The chain pinion on a robot's drive motor needs a bearing at its free end, because the chain pulls with up to 1,520 N and the motor's gearbox should feel only about a third of that. Take the motor's axis and the face of its bracket as datum.

The pinion is 58 mm across, the chain round its front reaches 32.4 mm from the axis, and its journal carries a 25 × 37 × 7 bearing from 27.5 to 34.5 mm above the bracket. Two M6 threads in the bracket lie 43 mm ahead of and behind the axis. The chain runs off to the rear, with its strands at least 20 mm above and below the centre line. The hull's wall is 38 mm from the bracket. On it a pad, 26 mm from the bracket, has two M8 threads 70 mm ahead of the axis and 28 mm apart; it should take the pull. The bracket stands on the hull's floor in slots: the motor shifts 6 mm along the chain to tension it, and 1 mm toward the wall or away to meet the pad, which may sit 1 mm off. Quantity: 40 a year.

A bridge over the pinion puts the bearing where it is wanted and stands on the bracket, so motor and bearing move together. I mill it from 6061-T6, 36 mm high, which leaves 2 mm to the wall.

The gap under it is 70 mm wide, 6 mm clear of the pinion's teeth on each side, but only 2.6 mm clear of the chain where it passes the front leg. The rear leg has to stand between the chain's strands, so the outline tapers from 23 mm radius at the bearing to 9 at the screws. At the gap's edge it is 12 mm either side of centre, 8 mm clear of the chain.

The bearing is pressed into a 36.98 mm seat, 7 mm deep, against a 1.5 mm lip. The lip's 34 mm opening lets an anvil back the inner ring while the pinion is pressed in.

An 8 mm ear reaches forward to the pad and leads the pull into the wall's own plane. Its slots are 10 mm wide with 6 mm of travel, for chain tension and weld distortion.

The model, in build123d:

```python
"""Pinion support. Its bearing takes two thirds of the chain's pull off the gearbox, which is left with 280 N rated and 560 N at the peak.
Its ear leads that pull into the plane of the side wall, so that the drive cannot pitch on the floor."""

from math import asin, cos, degrees, radians, sin
from build123d import *

HULL_W = 400
EDGE = 0.5  # lead-in chamfer
CLEAR = {3: 3.4, 4: 4.5, 5: 5.5, 6: 6.6, 8: 9}  # ISO 273 clearance holes
SIDE_T = 4
INNER_W = HULL_W - 2 * SIDE_T
PAD_H = 12
TRACK_MOTOR_X = 150
BRACKET_T = 8
BRACKET_SLOT = 6
SUPPORT_H, SUPPORT_T, SUPPORT_R, SUPPORT_GAP, SUPPORT_SCREWS = 36, 8.5, (23, 9), 70, 86  # a bridge over the pinion
SUPPORT_SEAT, SUPPORT_PASSAGE_D, SUPPORT_SINK_D = (36.98, 7), 34, 11
TIE_AT, TIE_HOLES, TIE_W, TIE_T, TIE_R, TIE_REACH = 70, 28, 50, 8, 8, 84
TIE_SLOT_W = 10
TIE_FACE = INNER_W / 2 - PAD_H - TRACK_MOTOR_X - BRACKET_T
BELOW = (Align.CENTER, Align.CENTER, Align.MAX)


def polar(radius, angle):
    return radius * cos(radians(angle)), radius * sin(radians(angle))


def pair(distance):
    return [(-distance / 2, 0), (distance / 2, 0)]


def lobe(r0, r1, length):
    """Two circles on the x axis and the tangents between them."""
    touch = 90 - degrees(asin((r0 - r1) / length))
    (x0, y0), (x1, y1) = polar(r0, touch), polar(r1, touch)
    with BuildSketch() as outline:
        with BuildLine():
            ThreePointArc((x0, y0), (-r0, 0), (x0, -y0))
            Line((x0, -y0), (length + x1, -y1))
            ThreePointArc((length + x1, -y1), (length + r1, 0), (length + x1, y1))
            Line((length + x1, y1), (x0, y0))
        make_face()
    return outline.sketch


def holes(diameter, points, start, end, plane=Plane.XY):
    """Drills the piece in hand at these points of a plane, from start to end along its normal."""
    with Locations(*[plane.location * Pos(*p, (start + end) / 2) for p in points]):
        Cylinder(diameter / 2, abs(end - start), mode=Mode.SUBTRACT)


def block(xs, ys, zs, mode=Mode.ADD):
    with Locations((sum(xs) / 2, sum(ys) / 2, sum(zs) / 2)):
        Box(*[abs(b - a) for a, b in (xs, ys, zs)], mode=mode)


def span(width):
    return -width / 2, width / 2


def slots(plane, width, points, travel, angle=0):
    with BuildSketch(plane) as outlines:
        with Locations(*points):
            SlotCenterToCenter(travel, width, rotation=angle)
    return outlines.sketch


def lead_in(diameter, mouth):
    """Chamfers a bore at a plane whose normal points out of it."""
    with Locations(mouth):
        Cone(diameter / 2 - EDGE, diameter / 2 + EDGE, 2 * EDGE, align=BELOW, mode=Mode.SUBTRACT)


AXIS = [(0, 0)]


def tie_screws():
    return [(TIE_AT, y) for y in span(TIE_HOLES)]


under = SUPPORT_H - SUPPORT_T
with BuildPart() as support:
    with BuildSketch():
        with PolarLocations(0, 2):
            add(lobe(*SUPPORT_R, SUPPORT_SCREWS / 2))
    extrude(amount=SUPPORT_H)
    with BuildSketch(Plane.XY.offset(TIE_FACE)):
        RectangleRounded(TIE_REACH, TIE_W, TIE_R, align=(Align.MIN, Align.CENTER))
    extrude(amount=-TIE_T)
    extrude(slots(Plane.XY, TIE_SLOT_W, tie_screws(), BRACKET_SLOT), TIE_FACE, mode=Mode.SUBTRACT)
    block(span(SUPPORT_GAP), span(SUPPORT_GAP), (0, under), Mode.SUBTRACT)
    holes(SUPPORT_SEAT[0], AXIS, under, under + SUPPORT_SEAT[1])
    lead_in(SUPPORT_SEAT[0], Plane(origin=(0, 0, under), z_dir=(0, 0, -1)))
    holes(SUPPORT_PASSAGE_D, AXIS, under, SUPPORT_H)
    holes(CLEAR[6], pair(SUPPORT_SCREWS), 0, SUPPORT_H)
    holes(SUPPORT_SINK_D, pair(SUPPORT_SCREWS), under, SUPPORT_H)

result = support.part
```
